- Holds the rear edge of a grill's glass lid and is the lid's half of a hinge that lifts apart.
- Datum: outer face of the glass at its middle hole; y toward the edge, z outward.
- Glass: 4 mm thick, 416 mm wide, edge at y = 13; 10 mm holes at x = 0 and ±186. Screws of 2.9 mm come from inside, through a strip that must seat at z = −5.2. Silicone cushions line the holes and, squeezed to 1.2 mm between strip and glass, press the pane outward.
- Pivot: y = 22.2, z = −22.1. The housing's walls stand at x = ±216. Round pockets behind them, open at the top so that the lid lifts off, have a radius of 15.1 mm to x = 224.9 and 10.2 mm to x = 230.4.
- From each pocket a slot 6.3 mm wide, reaching x = 236, runs 18 mm down. The lid must drop into it at 72° open.
- When shut, the lid must be held under ledges 0.8 mm above the pivot, from 9 mm behind it, at x = 219.5 to 225.
- Lid weight 14.5 N; at 100° it leans back on the rail with about 35 N.
- Plate at up to 230 °C nearby, its ends at x = ±204. 60,000 a year.

One moulding of PBT-GF30 does both jobs and needs no metal hinge. That it stands the heat is not yet shown: PBT melts at about 225 °C, and the ears hang about 6 mm from the ends of a plate that reaches 230 °C. Their temperature must be measured on a trial grill, at the top setting with the lid shut, before the mould is made.

The rail is a channel 428 mm long with 2.5 mm walls. Bosses of 7 mm pass through the glass holes and end at z = −5.2, so the screws tighten on plastic and not on glass. Ribs beside each boss back the pane, which the cushions press against them.

An ear at each end reaches down to the pivot and carries a flat key, 6 mm thick and 20 mm long. It turns in the round pocket but enters the 6.3 mm slot only when upright, at 72°. Beyond the key a 5.6 mm pin runs in the outer part of the slot. On the inner part a nose reaches 14.5 mm from the pivot. With the lid shut it points backward, under the ledge.

A slide at each end of the mould forms ear, key and pin. The rail is gated at one end, so its fibres lie lengthwise and it stays straighter.

The model, in CadQuery:

```python
"""Rear rail."""

from math import cos, radians, sin, sqrt, tan
import cadquery as cq

WALL = 2.5
ARCH_R, ARCH_Y, HEIGHT = 520, 22, 112.5  # the shut lid's arch: its radius, and its crown's y and z in the grill
REAR_ANGLE = 11.5
RAIL_X, RAIL_IN, RAIL_OUT, RAIL_TOP, RAIL_LOW = 214, -12, 17, 5.5, -5
SCREW_XS = (-186, 0, 186)
BOSS_D = 7
STRIP_Z = -4.2
EMBOSS = 1
PIVOT_Y, PIVOT_Z, KEY_L, KEY_T, KEY_X, PIVOT_X = 143, 76, 20, 6, 229, 234.5
NOSE_R = 14.5
NOSE_X = 223.5
OPEN = 72
PAD_Z = STRIP_Z - EMBOSS


def slope(angle):
    return tan(radians(angle))


def polar(r, angle):
    return r * cos(radians(angle)), r * sin(radians(angle))


def seen(angle, y, z):
    """The point (y, z) of the shut grill, as (y, z) of a rail."""
    c, s = polar(1, angle)
    dy, dz = y - ARCH_Y, z - (HEIGHT - ARCH_R)
    return dy * c - dz * s, dy * s + dz * c - ARCH_R


def peg(start, axis, h, d, draft=1):
    """A round boss or core that narrows along its axis."""
    cone = cq.Solid.makeCone(d / 2, d / 2 - h * slope(draft), h, cq.Vector(*start), cq.Vector(*axis))
    return cq.Workplane(obj=cone)


def rail():
    """The channel that lies over an edge of the glass, with bosses through its holes."""
    ceiling = RAIL_TOP - WALL
    mid_y = (RAIL_IN + RAIL_OUT) / 2
    width = RAIL_OUT - RAIL_IN
    plan = (
        cq.Sketch()
        .rect(2 * RAIL_X, width)
        .vertices("<Y")
        .fillet(2)
        .reset()
        .vertices(">Y")
        .fillet(3)
        .reset()
    )
    body = (
        cq.Workplane("XY", origin=(0, mid_y, RAIL_LOW))
        .placeSketch(plan)
        .extrude(RAIL_TOP - RAIL_LOW, taper=1)
        .faces(">Z")
        .edges()
        .fillet(1.5)
    )
    channel = (
        cq.Workplane("XY", origin=(0, mid_y, RAIL_LOW))
        .rect(2 * (RAIL_X - WALL), width - 2 * WALL)
        .extrude(ceiling - RAIL_LOW, taper=1)
    )
    front_gap = (
        cq.Workplane("XY", origin=(0, RAIL_IN + (WALL - 0.5) / 2, RAIL_LOW - 1))
        .rect(2 * (RAIL_X + 1), WALL + 1.5)
        .extrude(-0.08 - (RAIL_LOW - 1), taper=1)
    )
    body = body.cut(channel).cut(front_gap)

    # the glass is pressed against these ribs from inside
    rib_y0, rib_y1 = RAIL_IN + 1, RAIL_OUT - 1.5
    ribs = (
        cq.Workplane("YX", origin=(0, 0, ceiling))
        .pushPoints([((rib_y0 + rib_y1) / 2, x + s) for x in SCREW_XS for s in (-7, 7)])
        .rect(rib_y1 - rib_y0, 1.6)
        .extrude(ceiling, taper=1)
    )
    body = body.union(ribs)
    for x in SCREW_XS:
        body = body.union(peg((x, 0, ceiling), (0, 0, -1), ceiling - PAD_Z, BOSS_D))
        body = body.cut(peg((x, 0, PAD_Z), (0, 0, 1), RAIL_TOP - 1.2 - PAD_Z, 2.45, 0.5))
    return body


def ear_slab(x1):
    """From the inner face of the right ear out to x1."""
    x0, top, low = RAIL_X - 4.7, RAIL_TOP - 1.5, -45
    d = (top - low) * slope(0.6)
    return (
        cq.Workplane("XZ")
        .polyline([(x0, top), (x1, top), (x1 - d, low), (x0 + d, low)])
        .close()
        .extrude(60, both=True)
    )


pivot = seen(REAR_ANGLE, PIVOT_Y, PIVOT_Z)
ear_x = RAIL_X - 5
pivot_start = (ear_x, *pivot)
key_plane = cq.Plane(
    origin=pivot_start,
    xDir=(0, *polar(1, REAR_ANGLE + OPEN)),
    normal=(1, 0, 0),
)

key = peg(pivot_start, (1, 0, 0), KEY_X - ear_x, KEY_L, 0.5).intersect(
    cq.Workplane(key_plane).rect(KEY_T, 2 * KEY_L).extrude(KEY_X - ear_x, taper=0.5)
)
# the shut lid can't lift off, as this lies under a ledge
nose = peg(pivot_start, (1, 0, 0), NOSE_X - ear_x, 2 * NOSE_R, 0.5).intersect(
    cq.Workplane(key_plane)
    .center(0, -NOSE_R)
    .rect(KEY_T, 2 * NOSE_R)
    .extrude(NOSE_X - ear_x, taper=0.5)
)
pin = peg((KEY_X, *pivot), (1, 0, 0), PIVOT_X - KEY_X, KEY_T - 0.4, 0.5)

tangents = [
    (pivot[0] + y, pivot[1] + z)
    for y, z in (polar(KEY_L / 2 + 1.5, angle) for angle in (25, 220))
]
ear = (
    cq.Workplane("YZ", origin=(ear_x, 0, 0))
    .polyline([
        (RAIL_IN + 1.5, RAIL_TOP),
        (RAIL_IN + 1.5, 0),
        (RAIL_IN + 3.5, 0),
        (RAIL_IN + 3.6, RAIL_LOW),
        tangents[1],
        tangents[0],
        (RAIL_OUT - 1.5, RAIL_LOW),
        (RAIL_OUT - 1.5, RAIL_TOP),
    ])
    .close()
    .extrude(6)
    .moveTo(*pivot)
    .circle(KEY_L / 2 + 1.5)
    .extrude(6)
    .intersect(ear_slab(RAIL_X - 0.9))
    .union(key)
    .union(nose)
    .union(pin)
    .intersect(ear_slab(PIVOT_X + 5))
)

result = rail().union(ear).union(ear.mirror("YZ"))
```
